- Corner post of a see-through guard; it carries the door's lock. 60 a year, indoors.
- Heights are from the deck; the top is at 1,990 mm.
- Deck: M8 screw up the axis, 12 mm in.
- Guard rails, 40 mm square, meet the front face at 40 and 1,970 mm and the inner face at 1,970 mm. Each has an M8 button-head screw in its end, tightened with a 5 mm key from the post's far side.
- Outer face: lock, M5 at 840 and 960; button station, M5 at 612 and 788. Their 5 mm leads go inward at 875 and 700.
- Rear face: panes, M5 at 88.5, 237, 1,077 and 1,917.
- Load: 300 N outward at 1,005.

Rails, panes and the lock fix to different faces, so I use 40 × 40 mm slotted profile in 6063-T6, sawn to 1,990 mm. Slot nuts take every M5 screw without drilling. Only the lower end is tapped, M8 and 16 mm deep.

The rails' screw heads sit behind the slot's 2 mm lips. Holes of 6 mm right through the post, at 40 and 1,970 mm one way and 1,970 mm the other, let the key reach them. Two 8 mm holes, at 700 and 875 mm, take the leads with room for a protective bush, and come out behind the station and the lock.

Held at the rails, the post sees 300 N × 1.93 m / 4 = 145 N·m, or 34 MPa. It may bow by about 8 mm, which is the price of a slim post.

CAD program (build123d, mm):

```python
"""Lock post."""

from functools import cache
from build123d import *

X, Y, Z = Vector(1, 0, 0), Vector(0, 1, 0), Vector(0, 0, 1)
TAP_DRILL = {3: 2.5, 4: 3.3, 5: 4.2, 6: 5, 8: 6.8, 10: 8.5}
DECK_TOP = 90
STONE_T = 20
FLOOR = DECK_TOP + STONE_T
PROFILE, SLOT, LIP, SLOT_DEPTH = 40, 8.2, 2, 13.5
HALF = PROFILE / 2
CAVITY, CAVITY_DEPTH, SLOT_FLOOR, CORNER_VOID = 23, 7, 10, 4.5
KEY_HOLE, LEAD_HOLE, CORE_THREAD = 6, 8, 16
FRONT_X, REAR_X, GUARD_TOP = -475, 170, 2080
SIDE_Y = 330
POST_L = GUARD_TOP - DECK_TOP
SIDE_RAIL_L, FRONT_RAIL_L, REAR_RAIL_L = REAR_X - FRONT_X - PROFILE, 2 * SIDE_Y - PROFILE, SIDE_Y - PROFILE
SIDE_RAIL_Z = FLOOR + HALF
SILL_Z = DECK_TOP + HALF
DOOR_W = 640
DOOR_H = GUARD_TOP - FLOOR
DOOR_RAIL_L = DOOR_W - 2 * PROFILE
LOCK_Z = FLOOR + DOOR_H / 2
LOCK_LEAD = -130
STATION_Z = 790
DOOR_LEADS_Z = (STATION_Z, LOCK_Z + LOCK_LEAD)  # their leads pass through the post, in bushes
LOW = (Align.CENTER, Align.CENTER, Align.MIN)
CUT = Mode.SUBTRACT


def holes(mouths, way, d, depth):
    with Locations(*[Plane(p, z_dir=way) for p in mouths]):
        Cylinder(d / 2, depth, align=LOW, mode=CUT)


def rectangle(us, vs):
    return [(us[0], vs[0]), (us[1], vs[0]), (us[1], vs[1]), (us[0], vs[1])]


def profile_section():
    """Outline and voids of the slotted profile."""
    half_slot = [(HALF, SLOT / 2), (HALF - LIP, SLOT / 2), (HALF - LIP, CAVITY / 2), (HALF - CAVITY_DEPTH, CAVITY / 2), (HALF - SLOT_DEPTH, SLOT_FLOOR / 2)]
    side = [(HALF, 1 - HALF), *[(u, -v) for u, v in half_slot], *reversed(half_slot), (HALF, HALF - 1)]
    void = rectangle(*[(HALF - LIP - CORNER_VOID, HALF - LIP)] * 2)
    quarters = [lambda u, v: (u, v), lambda u, v: (-v, u), lambda u, v: (-u, -v), lambda u, v: (v, -u)]
    return [turn(*p) for turn in quarters for p in side], [[turn(*p) for p in void] for turn in quarters]


@cache
def make_profile(length, threads=(), across_x=(), across_y=(), leads=()):
    """Profile along z. threads: the tapped ends, 0 and 1; across: heights of the holes for the hexagon key; leads: of those for a lead."""
    outline, voids = profile_section()
    with BuildPart() as profile:
        with BuildSketch():
            Polygon(outline, align=None)
            for void in voids:
                Polygon(void, align=None, mode=CUT)
            Circle(TAP_DRILL[8] / 2, mode=CUT)
        extrude(amount=length)
        for end in threads:
            holes([Z * end * length], Z * (1 - 2 * end), 8, CORE_THREAD)
        for way, heights, d in ((X, across_x, KEY_HOLE), (Y, across_y, KEY_HOLE), (Y, leads, LEAD_HOLE)):
            if heights:
                holes([Z * z - way * HALF for z in heights], way, d, PROFILE)
    return profile.part


PROFILES = {
    "Guard post": (POST_L, (0,), (SIDE_RAIL_Z - DECK_TOP, POST_L - HALF), (SILL_Z - DECK_TOP, POST_L - HALF)),
    "Lock post": (POST_L, (0,), (SIDE_RAIL_Z - DECK_TOP, POST_L - HALF), (POST_L - HALF,), tuple(z - DECK_TOP for z in DOOR_LEADS_Z)),
    "Column": (POST_L, (0, 1)),
    "Side rail": (SIDE_RAIL_L, (0, 1)), "Front rail": (FRONT_RAIL_L, (0, 1)), "Rear rail": (REAR_RAIL_L, (0,)),
    "Door stile": (DOOR_H, (), (HALF, DOOR_H - HALF)), "Door rail": (DOOR_RAIL_L, (0, 1)),
}

result = make_profile(*PROFILES['Lock post'])
```
